A servo's motor drives its first gear wheel through this part, at up to 15,800 rpm and 3.0 mN m. The motor's 1.0 mm shaft has a knurl of 1.08 mm from 1.3 to 2.5 mm above the motor's face, and the wheel (26 teeth, module 0.3, 20 degrees, profile shift -0.5) has its axis 5.1 mm away and its teeth between 1.35 and 2.05 mm, floating up by as much as 0.26 mm. The motor goes in with this part already on it, through a 3.34 mm hole; 20,000 are needed a year.

Centres of 5.1 mm at module 0.3 make 34 teeth in all, which leaves 8 for this gear and a ratio of 3.25.

Eight plain teeth would be badly undercut, so the profile is shifted by +0.5, which also balances the wheel's -0.5. The shift makes the tips pointed, and 0.1 mm comes off the tip circle to leave a land. The outside is then 3.2 mm and passes the 3.34 mm hole.

The tooth force is only 3.0 mN m / 1.2 mm = 2.5 N. Brass carries that without hardening, and it cuts cleanly: turned and drilled from bar, then hobbed.

The bore is a plain 1.0 mm hole pressed over the knurl. At the tooth roots, 1.95 mm across, 0.475 mm of wall is left round it. A length of 1.2 mm covers the knurl, and the wheel's 0.7 mm face stays in mesh wherever it floats.

CAD program (FreeCAD, mm):

```python
"""Motor pinion. Origin on the axis, in the lower end, which sits 1.3 mm above the motor's face."""

import math

import FreeCAD as App
import Part
from FreeCAD import Vector

MODULE = 0.3
PRESSURE_ANGLE, BACKLASH = 20, 0.01  # each tooth is thinned by BACKLASH
MOTOR_PINION = (8, 0.5, 0.1)  # teeth, shift, topping: taken off the tip circle, to leave a land


def tip_d(teeth, shift, topping):
    return MODULE * (teeth + 2 + 2 * shift) - topping


MOTOR_PINION_L = 1.2
MOTOR_SHAFT_D = 1.0


def polar(radius, radians):
    return Vector(radius * math.cos(radians), radius * math.sin(radians), 0)


def gear_outline(teeth, shift, topping):
    """Involute spur teeth, the first one on +X."""
    alpha = math.radians(PRESSURE_ANGLE)
    pitch_r = MODULE * teeth / 2
    base_r, tip_r = pitch_r * math.cos(alpha), tip_d(teeth, shift, topping) / 2
    root_r = pitch_r + MODULE * (shift - 1.25)
    thickness = MODULE * (math.pi / 2 + 2 * shift * math.tan(alpha)) - BACKLASH

    def half_angle(radius):
        roll = math.acos(min(base_r / radius, 1))
        return thickness / (2 * pitch_r) + math.tan(alpha) - alpha - math.tan(roll) + roll

    def arc(radius, start, end):
        return Part.Arc(polar(radius, start), polar(radius, (start + end) / 2), polar(radius, end)).toShape()

    start_r = max(base_r, root_r)
    radii = [start_r + (tip_r - start_r) * (i / 4) ** 1.5 for i in range(5)]
    step = 2 * math.pi / teeth
    edges = []
    for tooth in range(teeth):
        mid = tooth * step
        for side in (-1, 1):
            flank = [polar(r, mid + side * half_angle(r)) for r in radii]
            spline = Part.BSplineCurve()
            spline.interpolate(flank)
            edges.append(spline.toShape())
            if root_r < base_r:
                edges.append(Part.LineSegment(polar(root_r, mid + side * half_angle(root_r)), flank[0]).toShape())
        edges.append(arc(tip_r, mid - half_angle(tip_r), mid + half_angle(tip_r)))
        edges.append(arc(root_r, mid + half_angle(root_r), mid + step - half_angle(root_r)))
    return Part.Face(Part.Wire(Part.sortEdges(edges)[0]))


pinion = gear_outline(*MOTOR_PINION).extrude(Vector(0, 0, MOTOR_PINION_L))
bore = Part.makeCylinder(MOTOR_SHAFT_D / 2, MOTOR_PINION_L + 2, Vector(0, 0, -1))

result = pinion.cut(bore)
Part.show(result)
```
